- Stiffens a freezer's wire shelves from below. Four shelves have four each; the lowest has three, which are also its feet. That makes 19 a freezer, 57,000 a year.
- Datum: middle of the 7 mm cross rod or frame wire above it, on that wire's centreline. It is welded to this wire, which spans 634 mm between wall guides; in the lowest shelf it spans 596 mm, free of the guides.
- A shelf takes 600 N spread out; a middle rod carries a third, 200 N. The lowest shelf has only one middle rod, which carries half, 300 N, and stands on the floor through this part.
- Under the two middle rods a straight 8 mm tie, 110 mm long, is welded alongside, centred 21 mm below the datum.
- Room: chamber walls at least 301 mm from the middle; drawer tops 37 mm below the datum; under the lowest of the four shelves, basket rims 31 mm below it.
- As a foot it stands on a plastic floor that is flat to 273 mm from the middle.
- Used at -35 °C and wiped with ethanol.

A 7 mm rod alone would bend under its load: 200 N x 634 mm / 8 / 33.7 mm³ = 470 MPa, above the 355 MPa yield of S355. A second wire 21 mm lower turns most of that bending into a pull of 15,850 N mm / 21 mm = 755 N, or 15 MPa in 8 mm wire. Its bends add to this, so the whole shelf is to be load-tested.

It is one bent S355 wire, welded to the rod at three places. The ends rise to lie flat under the rod, and stop 294 mm from the middle, 7 mm clear of the narrowest wall. In the middle it rises at 45 degrees to prop the rod. The tie bridges that kink where the load is highest.

The underside is 25 mm below the rod's centre, which leaves 12 mm over the drawers and 6 mm over the baskets. As feet, the low straights end about 259 mm out, before the floor curves up. There the part props the rod at the middle and about 290 mm to each side, so that 300 N x 290 / 596 = 146 N lies on each half: 146 N x 290 mm / 8 / 33.7 mm³ = 157 MPa, well below yield without a tie. All bends have a 12 mm radius. The wire is coated after welding.

The part in build123d (millimetres):

```python
"""Truss."""

from math import sqrt
from build123d import *

CUT = Mode.SUBTRACT
ROD_D = 7
TRUSS_D = 8
TRUSS_DROP = 21


def bent(corners, d, r, wall=0):
    """Wire or tube, bent to radius r at each corner."""
    with BuildPart() as part:
        with BuildLine() as path:
            FilletPolyline(*corners, radius=r)
        with BuildSketch(Plane(Vector(corners[0]), z_dir=Vector(corners[1]) - Vector(corners[0]))):
            Circle(d / 2)
            if wall:
                Circle(d / 2 - wall, mode=CUT)
        sweep(path=path.wire())
    return part.part


TRUSS_TOP, TRUSS_R = -(ROD_D + TRUSS_D) / 2, 12
TRUSS_PEAK = TRUSS_TOP + TRUSS_R * (sqrt(2) - 1)
TRUSS_HALF = [(294, TRUSS_TOP), (280, TRUSS_TOP), (263, -TRUSS_DROP), (TRUSS_DROP + TRUSS_PEAK, -TRUSS_DROP)]
TRUSS = [(x, 0, z) for x, z in TRUSS_HALF] + [(0, 0, TRUSS_PEAK)] + [(-x, 0, z) for x, z in TRUSS_HALF[::-1]], TRUSS_D, TRUSS_R

result = bent(*TRUSS)
```
